An RFID reader in the middle of a warehouse vehicle reads 13.56 MHz cards on the ground through an 84 mm round opening in the 3 mm steel floor. The opening must be closed against dust and splashes, without blinding the reader.

Everything is centred on the opening. The reader's body is 80 mm square, so its corners overlap the steel, which weakens its field if it lies too close. Its mounting flange is 114 mm square and 3 mm thick. Four M3 screws, 12 mm long, go down through the flange at ±51 mm both ways into threads in the floor. Other equipment starts 70 mm from the centre.

The part carries only the reader's 180 g. We build 300 vehicles a year, one reader in each.

Radio at 13.56 MHz passes through plastic, so one flat plate can both close the opening and hold the reader off the steel. I choose acetal: it takes up little water and stays flat under the screws.

Six millimetres is as thick as the screws allow. With the 3 mm flange it uses 9 mm of their 12 mm, and the last 3 mm fill the floor's thread. The reader's corners are then 6 mm clear of the steel.

The plate is 120 mm square, 3 mm beyond the flange all round, and covers the opening with 18 mm to spare on every side. It is laser-cut with 5 mm corners. Four 3.4 mm holes let the reader's own screws clamp both pieces, so the plate needs no fastening of its own.

CAD program (CadQuery, mm):

```python
"""Reader spacer. Closes the floor's opening with plastic, which the card reader sees through"""

import cadquery as cq

LEFT, RIGHT = SIDES = (-1, 1)
CLEAR = {3: 3.4, 4: 4.5, 5: 5.5, 6: 6.6, 8: 9}  # clearance holes to ISO 273
READER_SPACER = 120
READER_SPACER_T = 6
READER_HOLES = [(u * 51, v * 51) for u in SIDES for v in SIDES]


def drilled_plate(size, thickness, *patterns):
    plate = cq.Workplane("XY").rect(*size).extrude(thickness).edges("|Z").fillet(5)
    for holes, d in patterns:
        plate = plate.cut(cq.Workplane("XY").pushPoints(holes).circle(d / 2).extrude(thickness))
    return plate


spacer = drilled_plate((READER_SPACER, READER_SPACER), READER_SPACER_T, (READER_HOLES, CLEAR[3]))

result = spacer
```
